We need the seat for a laser scanner that looks out of the top of a sweeping robot. It should also close the opening round the scanner and look tidy, since everyone sees it.

Zero is the top of the 2 mm plate that it stands on. The plate has a 70 mm hole in the middle and three holes for M4 screws from below, on an 84 mm circle, at 40, 160 and 280 degrees from the robot's front (+X), counted anticlockwise from above. The scanner is 86 mm tall and its top must be at 89.2. Its foot is 56 mm square with 7 mm corner radii, and has four M3 threads, 8 deep, on a 40 mm square. Its lead leaves downward from the middle. An overhang at the back has its underside at 41.7. The robot's deck has a 93.6 mm round opening, top face at 24.2, but the deck ends 10 mm behind the scanner's axis. From 14 mm behind the axis a lid, hinged at the robot's back, goes on at the same height; its round notch is 94 mm wide and centred 9 mm behind the axis.

A palm may press on it with 200 N. Indoors, dry, 500 a year.

The scanner's foot has to be at 89.2 − 86 = 3.2 mm, so the part is a cup: a 3.2 mm floor for the scanner and a wall that rises through the deck. A round opening and 500 pieces a year make it a turned part, in 6061 aluminium, anodised because it is in view.

Outside it is 92 mm, 0.8 mm clear of the deck's opening. At the back, the lid's 94 mm notch leaves a crescent up to 9 + 47 − 46 = 10 mm wide open. The lid's designer is therefore asked for a notch of 100 mm, centred on the scanner's axis. That leaves 50 − 46 = 4 mm, the same as the seam between deck and lid, and the notch moves away from the wall as the lid opens. Inside it is 76 mm, which passes the foot's rounded corners, 73.4 mm across. That leaves a wall of 8 mm, just enough for three M4 threads, 10 mm deep, from below. The wall ends at 41.2, half a millimetre under the scanner's overhang.

The floor has four 3.4 mm holes for the scanner's screws and a 24 mm hole for its lead. Both rims have 0.5 mm chamfers. A 200 N palm on the scanner goes through the floor, where it makes roughly 200 / 3.2² = 20 MPa, little for this alloy.

CAD program (build123d, mm):

```python
"""Lidar base."""

import math
from build123d import *

SKIN = 1.2
CLEAR = {3: 3.4, 4: 4.5, 5: 5.5, 6: 6.6, 8: 8.4}  # clearance holes
PITCH = {3: 0.5, 4: 0.7, 5: 0.8, 6: 1, 8: 1.25, 10: 1.5}
SIDES = (1, -1)  # left, right
DECK_Z = 280
UNDER_DECK = DECK_Z - SKIN
LIDAR_FOOT = 259
LIDAR_HOLES = 40
COLLAR_R, COLLAR_BORE, COLLAR_TOP, COLLAR_PCD, COLLAR_TAP, COLLAR_HOLE = 46, 76, 297, 84, 10, 24
TRAY_TOP = UNDER_DECK - 25
EAR_T = 2
CUT = Mode.SUBTRACT


def polar(r, angle, centre=(0, 0)):
    return centre[0] + r * math.cos(math.radians(angle)), centre[1] + r * math.sin(math.radians(angle))


def bolt_circle(d, count, start=0, centre=(0, 0)):
    return [polar(d / 2, start + k * 360 / count, centre) for k in range(count)]


def at(point, way):
    """A place whose z axis points along way."""
    return Plane(origin=point, z_dir=way).location


def turned(profile):
    """A body of revolution about z through (radius, z)."""
    with BuildPart(mode=Mode.PRIVATE) as part:
        with BuildSketch(Plane.XZ):
            Polygon(*profile, align=None)
        revolve(axis=Axis.Z)
    return part.part


def bores(places, d, depth):
    """Holes from each place along its -z."""
    return [Solid.make_cylinder(d / 2, depth, Plane(place).offset(-depth)) for place in places]


def tapped(places, d, depth):
    """Blind tapped holes from each place along its -z: the thread, three pitches of core hole, the drill's point."""
    core, floor = (d - PITCH[d]) / 2, depth + 3 * PITCH[d]
    hole = turned([(0, 0), (d / 2, 0), (d / 2, -depth), (core, -depth), (core, -floor), (0, -floor - 0.6 * core)])
    return [place * hole for place in places]


COLLAR_Z = TRAY_TOP + EAR_T
COLLAR_H, COLLAR_SEAT = COLLAR_TOP - COLLAR_Z, LIDAR_FOOT - COLLAR_Z
LIDAR_SCREWS = [(x * LIDAR_HOLES / 2, y * LIDAR_HOLES / 2) for x in SIDES for y in SIDES]
COLLAR_SCREWS = bolt_circle(COLLAR_PCD, 3, 40)

r, b, hole = COLLAR_R, COLLAR_BORE / 2, COLLAR_HOLE / 2
with BuildPart() as base:
    add(turned([(hole, 0), (r - 0.5, 0), (r, 0.5), (r, COLLAR_H - 0.5), (r - 0.5, COLLAR_H), (b, COLLAR_H), (b, COLLAR_SEAT), (hole, COLLAR_SEAT)]))
    add(bores([Pos(*p, COLLAR_SEAT) for p in LIDAR_SCREWS], CLEAR[3], COLLAR_SEAT), mode=CUT)
    add(tapped([at((*p, 0), (0, 0, -1)) for p in COLLAR_SCREWS], 4, COLLAR_TAP), mode=CUT)

result = base.part
```
